A gas solenoid valve is mounted on the end face of a wire feeder whose frame is live with up to 80 V. The valve's body must not be.

Datum: the wire line, with Y measured from the frame's back face and Z up. The end face spans Y 0 to 40 and goes down to Z −68; a cable lug occupies it above Z −20. The valve's flat side covers Y 5 to 33 and Z −57 to −41. Above it, up to Z −22, stands the valve's round coil, whose nearest line lies 1 mm farther from the frame than the flat side. Its two M4 screws run into the frame at Y 11 and Y 27, Z −50, and have insulating bushes under their heads and in the valve. The screw heads are 7 mm across; the bush heads are 9.5 mm across and 1.5 mm thick.

The valve weighs 120 g and has two gas hoses. Expect conducting grinding dust. Yearly need is 2,000, one per robot.

Something flat and insulating has to lie between valve and frame, and stay firm under two small screws. I use 4 mm acetal sheet, laser-cut.

The pad is 34 × 22 mm, from Y 2 to 36 and Z −60 to −38. It stands 3 mm beyond the valve's flat side all round. Dust must therefore cross 3 mm of face and 4 mm of edge, 7 mm together, to join that side to the frame. Two other ways on the outside are shorter: 5 mm from the coil to the bare frame above the pad, and 2.75 mm from a live screw head over its bush, 1.25 mm of face and 1.5 mm of edge. More margin on the pad would leave the second as short, so I stop at 3 mm; dust must be wiped off the bush heads first.

Two 4.5 mm holes pass the M4 screws, which are live; the valve's own bushes keep them off its body. Rounded 4 mm corners follow the valve's outline.

The part in OpenSCAD (millimetres):

```openscad
// Valve pad. X and Y here are the brief's Y and Z; Z = 0 lies on the frame's end face, and Z points out of it.

$fn = 96;

PAD_T = 4;
VALVE_SCREWS = [[11, -50], [27, -50]];
SCREW_D = 4.5;
CORNERS = [[6, -56], [32, -56], [32, -42], [6, -42]];
CORNER_R = 4;
eps = 0.1;

// The outline that a taut band takes round circles of radius r.
module band(points, r) {
    hull()
        for (p = points)
            translate(p) circle(r);
}

module pad() {
    difference() {
        linear_extrude(PAD_T) band(CORNERS, CORNER_R);

        // screws
        for (p = VALVE_SCREWS)
            translate([p[0], p[1], -eps])
                cylinder(d = SCREW_D, h = PAD_T + 2 * eps);
    }
}

pad();
```
